- Job: the running drum of a rover wheel in dry, abrasive sand.
- Datum: the axle and the wheel's mid-plane.
- Outside: 24 tread cleats seat on a 144 mm diameter. Each is held by two 2 mm rivets.
- Rivets of one row: 40 and 4 mm to one side of the mid-plane, every 30°. The other row mirrors this, turned by 15°.
- Inside: a stiffening ring is welded in at each edge, and a wheel disc shares four of the rivets. Both are made to suit the rim.
- Room: fork legs stand 46 mm either side of the mid-plane.
- Load: 100 N at the ground, with 79 N of thrust.
- Mass matters: the whole rover should weigh 18 kg.
- 12 a year.

Sand wears the rim and everything inside is welded or riveted to it, so I choose stainless steel 304. A strip is laser-cut, rolled and closed by one welded seam, with a 0.4 mm root gap. This needs no tooling.

At 0.8 mm the rim weighs about 250 g; 1.5 mm would weigh about 470 g. The edge rings supply the stiffness that the thin wall lacks.

It is 88 mm wide, which leaves 2 mm to each fork leg. The 48 rivet holes are 2.1 mm. The seam lies 7.5° from the nearest of them, about 9 mm along the rim, so no rivet sits in the weld. The outer edges are broken by 0.3 mm for handling.

The part in CadQuery (millimetres):

```python
"""Wheel rim."""

import cadquery as cq

RIM_D, RIM_W, RIM_T = 144, 88, 0.8
RIM_BORE = RIM_D - 2 * RIM_T
RIM_SEAM = 0.4
CLEATS = 12
CLEAT_L = 44
RIVET_HOLE = 2.1
RIVET_Y = 18
RIM_TURN = 90 / CLEATS - 90  # the seam lies between two cleats
EDGE_BREAK = 0.3  # on the outer edges; the rim is too large to tumble


def cleat_seats():
    """Row, and angle about the axle."""
    return [(row, 90 + 360 * (k + row / 2) / CLEATS) for row in (0, 1) for k in range(CLEATS)]


RIM_HOLES = [((angle - RIM_TURN) % 360, (row - 0.5) * CLEAT_L + y) for row, angle in cleat_seats() for y in (-RIVET_Y, RIVET_Y)]

rim = (
    cq.Workplane("XY")
    .circle(RIM_D / 2)
    .extrude(RIM_W / 2, both=True)
    .edges("%CIRCLE")
    .chamfer(EDGE_BREAK)
    .faces(">Z")
    .workplane()
    .hole(RIM_BORE)
)
rim = rim.cut(cq.Workplane("XY").box(RIM_D, RIM_SEAM, RIM_W).translate((RIM_D / 2, 0, 0)))  # root gap of the welded seam

for angle, z in RIM_HOLES:
    drill = (
        cq.Workplane("YZ", origin=(RIM_D / 2, 0, z))
        .circle(RIVET_HOLE / 2)
        .extrude(2 * RIM_T, both=True)
        .rotate((0, 0, 0), (0, 0, 1), angle)
    )
    rim = rim.cut(drill)

result = rim
```
